The shroud carries a 92 mm fan on a cooler and comes off upward with it after one screw. Datum: the cooler's axis at the frame's underside; the fan is at −y, z is up.

- Fan: rear face at y = −31, centre at z = 79, holes for 4.2 mm rivets on an 82.5 mm square.
- Fins: 90 wide, from y = −27.4 to 33.5, and to 45.5 between x = ±20.5, z = 39 to 119. Flanges close their sides at y = −24 to −9, 4 to 11 and 26 to 33.
- Two lips across the stack, at y = −27 and 29, carry the roof at z = 125.
- Pipe tips, 6 mm thick, rise to z = 126.6 at x = ±28, y = 0, ±11, ±22.
- The captive screw's sleeve clinches in a 5.6 mm hole at (0, −1.5). It is 5.5 mm long below the sheet, stands on a plate at z = 120.2, and should draw the roof down 0.3 mm.
- Foot: rhombic sockets, 8 × 3.2 mm, at (±33.5, −30.5), top at z = 31.5.
- Drivers 15 mm thick come down at (±29.5, 49.8).

Keep fan air from escaping sideways. 30,000 a year.

Roof, sides and fan mounts can be one folded sheet: 5052 aluminium, 1 mm thick, from a progressive die. All bends have an inside radius of 1 mm, with reliefs where the tabs meet the skirts.

The skirts are 90.5 mm apart inside, 0.25 mm clear of the fins on each side. They reach down to z = 32 along their whole length, back to y = 32. Skirts that taper to a strip under the roof at the rear wouldn't keep all the air in: below the strip, each side of the fins would stay open between its flanges for 13 and 15 mm.

Four tabs turn in at the front, with 4.3 mm holes for the rivets. Under the lower two, pointed tongues 5 mm wide drop into the sockets.

The roof has 6.5 mm holes for the pipe tips and is cut back at the rear for the drivers. A boss raised by 1 mm leaves 5.8 mm above the plate for the 5.5 mm sleeve, so tightening bends the roof by 0.3 mm. That presses it on the lips with 48 × 70,000 × 7.7 × 0.3 / 55³ ≈ 47 N.

CAD program (FreeCAD, mm):

```python
"""Shroud. Carries the fan, and guides its air into the fins. The origin lies on the base's underside."""

import math

import FreeCAD as App
import Part
from FreeCAD import Vector

PIPES = 5
PIPE_X = 28
LEG_PITCH = 11
ROWS = [k - PIPES // 2 for k in range(PIPES)]
LEGS = [(x, k * LEG_PITCH) for x in (-PIPE_X, PIPE_X) for k in ROWS]
NOSE_X = 20.5
NOSE_Y = 45.5
SHROUD_W, SHROUD_Z, SHROUD_T, SHROUD_R = 92.5, 126, 1, 1
FRONT, REAR, SHOULDER_X = -31, 32, 39
SKIRT_Z = 32  # along the whole skirt, which shuts the gaps between the fins' flanges
TAB_XS, TAB_ZS, RELIEF = (31, 37), ((SKIRT_Z, 44.5), (112.5, 124)), 1.2  # lower and upper tab
TONGUE_W, TONGUE_H, TONGUE_LEAD = 5, 3.4, 1.9  # under each lower tab
TIP_HOLE, BOSS_Y, BOSS_D, BOSS_H, BOSS_HOLE = 6.5, -1.5, 10.5, 1, 5.6
FAN_Z = 79
FAN_PITCH, FAN_HOLE = 82.5, 4.3
FAN_HOLES = [(x * FAN_PITCH / 2, y * FAN_PITCH / 2) for y in (1, -1) for x in (-1, 1)]


def mirrored(half):
    """A whole outline from its +x half."""
    return [*half, *[(-x, *rest) for x, *rest in reversed(half)]]


def rounded(outline):
    """A sheet from its corners, its top at z = 0; a corner's third number is its radius."""
    points = [Vector(p[0], p[1], 0) for p in outline]
    sheet = Part.Face(Part.makePolygon([*points, points[0]])).extrude(Vector(0, 0, -SHROUD_T))
    for x, y, radius in [p for p in outline if len(p) > 2]:
        middle = Vector(x, y, -SHROUD_T / 2)
        corner = [e for e in sheet.Edges if e.CenterOfMass.distanceToPoint(middle) < 1e-4]
        sheet = sheet.makeFillet(radius, corner)
    return sheet


FOLD = SHROUD_R + SHROUD_T
ROOF_X, TAB_Y = SHROUD_W / 2 - FOLD, FRONT + FOLD
ROOF_NOSE = [(SHOULDER_X, REAR, 2), (NOSE_X, NOSE_Y, 3)]  # cut back for the driver on the rear nuts
SKIRT_FRONT = [(TAB_Y + 0.5, TAB_ZS[0][1]), (TAB_Y + 0.5, TAB_ZS[0][1] + RELIEF), (FRONT, TAB_ZS[0][1] + RELIEF),
               (FRONT, TAB_ZS[1][0] - RELIEF), (TAB_Y + 0.5, TAB_ZS[1][0] - RELIEF), (TAB_Y + 0.5, TAB_ZS[1][0])]
SKIRT_EDGE = [(REAR, SKIRT_Z, 1)]
TONGUE = [(TAB_XS[0] + x, SKIRT_Z - z) for x, z in ((0, 0), (0, TONGUE_H - TONGUE_LEAD), (TONGUE_LEAD, TONGUE_H),
                                                   (TONGUE_W - TONGUE_LEAD, TONGUE_H), (TONGUE_W, TONGUE_H - TONGUE_LEAD), (TONGUE_W, 0))]

top, (low, high) = SHROUD_Z - FOLD, TAB_ZS
front = [(TAB_Y, SKIRT_Z), (TAB_Y, low[1]), *SKIRT_FRONT, (TAB_Y, high[0]), (TAB_Y, top)]
inner, outer = SHROUD_R * math.sqrt(0.5), FOLD * math.sqrt(0.5)  # middles of a fold's arcs

skirt = rounded([*front, (REAR, top), *SKIRT_EDGE])
# x, y, z of the sheet become y, z, x
skirt.Placement = App.Placement(Vector(SHROUD_W / 2, 0, 0), App.Rotation(Vector(1, 1, 1), 120))

roof_fold = Part.Face(Part.Wire([
    Part.Arc(Vector(SHROUD_R, 0, 0), Vector(inner, 0, inner), Vector(0, 0, SHROUD_R)).toShape(),
    Part.LineSegment(Vector(0, 0, SHROUD_R), Vector(0, 0, FOLD)).toShape(),
    Part.Arc(Vector(0, 0, FOLD), Vector(outer, 0, outer), Vector(FOLD, 0, 0)).toShape(),
    Part.LineSegment(Vector(FOLD, 0, 0), Vector(SHROUD_R, 0, 0)).toShape(),
]))
roof_fold = roof_fold.extrude(Vector(0, TAB_Y - REAR, 0)).translated(Vector(ROOF_X, REAR, top))
skirt = skirt.fuse(roof_fold)
for tab_x, (z0, z1) in zip(TAB_XS, TAB_ZS):
    end = tab_x - ROOF_X
    tab = Part.Face(Part.Wire([
        Part.Arc(Vector(SHROUD_R, 0, 0), Vector(inner, -inner, 0), Vector(0, -SHROUD_R, 0)).toShape(),
        Part.LineSegment(Vector(0, -SHROUD_R, 0), Vector(end, -SHROUD_R, 0)).toShape(),
        Part.LineSegment(Vector(end, -SHROUD_R, 0), Vector(end, -FOLD, 0)).toShape(),
        Part.LineSegment(Vector(end, -FOLD, 0), Vector(0, -FOLD, 0)).toShape(),
        Part.Arc(Vector(0, -FOLD, 0), Vector(outer, -outer, 0), Vector(FOLD, 0, 0)).toShape(),
        Part.LineSegment(Vector(FOLD, 0, 0), Vector(SHROUD_R, 0, 0)).toShape(),
    ]))
    tab = tab.extrude(Vector(0, 0, z1 - z0)).translated(Vector(ROOF_X, TAB_Y, z0))
    skirt = skirt.fuse(tab)
tongue = Part.Face(Part.makePolygon([Vector(x, FRONT, z) for x, z in [*TONGUE, TONGUE[0]]]))
tongue = tongue.extrude(Vector(0, SHROUD_T, 0))
fan_holes = [
    Part.makeCylinder(FAN_HOLE / 2, 2 * FOLD, Vector(x, FRONT - FOLD, FAN_Z + z), Vector(0, 1, 0))
    for x, z in FAN_HOLES
]
skirt = skirt.fuse(tongue).cut(fan_holes)

boss = Part.makeCone(BOSS_D / 2 + BOSS_H, BOSS_D / 2, BOSS_H, Vector(0, BOSS_Y, SHROUD_Z))
shroud = rounded(mirrored([(ROOF_X, FRONT), (ROOF_X, REAR), *ROOF_NOSE])).translated(Vector(0, 0, SHROUD_Z))
shroud = shroud.cut([
    Part.makeCylinder(TIP_HOLE / 2, 3 * SHROUD_T, Vector(x, y, SHROUD_Z - 2 * SHROUD_T)) for x, y in LEGS
])
shroud = shroud.fuse(boss).cut(boss.translated(Vector(0, 0, -SHROUD_T)))
# takes the lock screw's sleeve
shroud = shroud.cut(Part.makeCylinder(BOSS_HOLE / 2, 2 * FOLD, Vector(0, BOSS_Y, SHROUD_Z - FOLD)))
shroud = shroud.multiFuse([skirt, skirt.mirror(Vector(0, 0, 0), Vector(1, 0, 0))]).removeSplitter()

result = shroud
Part.show(result)
```
